A crossed roller bearing carries a robot joint's output under 243 N m of bending and 900 N; its outer ring is one piece, 86 mm in bore and without an opening, so its 44 rollers (6 mm across, 5.8 mm long) must get in by way of this inner ring. From the front face, the rollers' plane lies at 12.5 mm on an 85 mm circle, an 84 mm lip seal rubs between 3 and 8 mm, and a fixed brim limits the length to 19 mm. A gear ring seats on the front with a 66.99 mm pilot, 2.5 mm long, and a 67 x 1 O-ring; sixteen M4 screws (from 11.25°), four M3 screws (from 0°) and two 3 mm dowels (from 45°) on a 77 mm circle end in this part. A fixed, flexing sleeve of 61 mm stands inside. Yearly need: 1,000.

Rollers and a seal lip both run on this ring. It is bearing steel 100Cr6, turned from tube, drilled and tapped, then hardened only at seal track and raceway, and ground.

The rollers enter through a radial hole of 8.5 mm in the raceway. A roller lies at 45 degrees there, and its diagonal is √(6² + 5.8²) = 8.3 mm. A fitted plug closes the hole afterwards, and a 2 mm dowel holds it from the rear face. The dowel's hole is blind, 14 mm deep, so it doesn't break into the O-ring's seat.

The M4 and M3 threads are 6 mm deep, and their drilled holes end ahead of the raceway. The bore of 67 mm takes the gear's pilot with 0.01 mm of play, clears the sleeve by 3 mm and leaves 4.75 mm of steel under the raceway. A front step 0.8 mm deep squeezes the O-ring. The ring is 18 mm long.

CAD program (CadQuery, mm):

```python
"""Inner ring."""

import math
import cadquery as cq

EDGE, LEAD = 0.3, 0.5  # edge break, lead-in chamfer
BEARING_PRESS = 0.01
PITCH = {2.5: 0.45, 3: 0.5, 4: 0.7, 12: 1.5}
CORD_SEAT_DEPTH = 0.8
CORD_SEAT_W = 1.4
DOWEL_D = 3
DOWEL_DEPTH = 4.5
X_INNER = 14.5
X_RACE = 27
LOAD_PCD, LOAD_HOLES, LOAD_THREAD_L = 77, 16, 6  # size 25 output face: 16 x M4 on 77
FLANGE_SCREWS = 4
OUTPUT_DOWEL_ANGLE = 45
OUTPUT_SEAL = (84, 95, 5)
INNER_D = OUTPUT_SEAL[0]
INNER_BORE = 67
INNER_W = 18
ROLLER_PCD = 85
ROLLER_D = 6
RACE_DEPTH = (ROLLER_D + 0.01) * math.sin(math.radians(45))  # rollers are picked by size for a light preload; drawn with play
RACE_RELIEF = 1.1
PLUG_D, PLUG_ANGLE, PLUG_PIN_D, PLUG_PIN_PCD, PLUG_PIN_L = 8.5, 135, 2, 71.5, 14  # a web of 1.5 is left under the raceway


def polar(d, angle):
    return d / 2 * math.cos(math.radians(angle)), d / 2 * math.sin(math.radians(angle))


def spaced(count, start=0):
    return [start + 360 * k / count for k in range(count)]


def bolt_circle(d, count, start=0):
    return [polar(d, angle) for angle in spaced(count, start)]


LOAD_AT = bolt_circle(LOAD_PCD, LOAD_HOLES, 180 / LOAD_HOLES)
FLANGE_SCREW_AT = bolt_circle(LOAD_PCD, FLANGE_SCREWS)
OUTPUT_DOWEL_AT = bolt_circle(LOAD_PCD, 2, OUTPUT_DOWEL_ANGLE)
PLUG_PIN_AT = [polar(PLUG_PIN_PCD, PLUG_ANGLE)]


def race(d, way):
    """A 90 degree raceway in the diameter d, with a grinding relief at its root; way is 1 outward, -1 inward."""
    root, half = ROLLER_PCD + way * 2 * RACE_DEPTH, RACE_RELIEF / 2
    flank = [(d / 2, abs(root - d) / 2), (root / 2 - way * half, half), (root / 2, half)]
    z = X_RACE - X_INNER
    return [(r, z - w) for r, w in flank] + [(r, z + w) for r, w in reversed(flank)]


INNER_SEAT_D = INNER_BORE + 2 * CORD_SEAT_W
OUTER_R, BORE_R, SEAT_R = INNER_D / 2, INNER_BORE / 2, INNER_SEAT_D / 2
INNER_RING = [
    (SEAT_R, 0),
    (OUTER_R - LEAD, 0),
    (OUTER_R, LEAD),
    *race(INNER_D, -1),
    (OUTER_R, INNER_W - EDGE),
    (OUTER_R - EDGE, INNER_W),
    (BORE_R + LEAD, INNER_W),
    (BORE_R, INNER_W - LEAD),
    (BORE_R, CORD_SEAT_DEPTH + EDGE),
    (BORE_R + EDGE, CORD_SEAT_DEPTH),
    (SEAT_R, CORD_SEAT_DEPTH),
]


def blind_holes(places, d, face, depth, drill_d, drill_depth):
    """Tapped or reamed holes in the face at that z, with the drilled hole and its point below; depths are signed."""
    way = math.copysign(1, depth)
    point = drill_d / 2 / math.tan(math.radians(70))
    tool = (
        cq.Workplane("XZ")
        .polyline([(0, 0), (d / 2, 0), (d / 2, depth), (drill_d / 2, depth), (drill_d / 2, drill_depth), (0, drill_depth + way * point)])
        .close()
        .revolve(360, (0, 0, 0), (0, 1, 0))
        .val()
    )
    return cq.Workplane("XY").newObject([tool.translate(cq.Vector(x, y, face)) for x, y in places])


def tapped_holes(places, m, face, depth):
    return blind_holes(places, m, face, depth, m - PITCH[m], depth + math.copysign(3 * PITCH[m], depth))


def dowel_holes(places, d, face, depth):
    return blind_holes(places, d, face, depth, d - 0.2, depth + math.copysign(0.6, depth))


plug_plane = cq.Plane(origin=(0, 0, X_RACE - X_INNER), xDir=(0, 0, 1), normal=(*polar(2, PLUG_ANGLE), 0))
plug_hole = cq.Workplane(plug_plane).circle(PLUG_D / 2).extrude(INNER_D)

result = (
    cq.Workplane("XZ")
    .polyline(INNER_RING)
    .close()
    .revolve(360, (0, 0, 0), (0, 1, 0))
    .cut(tapped_holes(LOAD_AT, 4, 0, LOAD_THREAD_L))
    .cut(tapped_holes(FLANGE_SCREW_AT, 3, 0, LOAD_THREAD_L))
    .cut(dowel_holes(OUTPUT_DOWEL_AT, DOWEL_D, 0, DOWEL_DEPTH))
    .cut(plug_hole)
    .cut(dowel_holes(PLUG_PIN_AT, PLUG_PIN_D - BEARING_PRESS, INNER_W, -PLUG_PIN_L))  # blind, so that the O-ring's seat stays whole
)
```
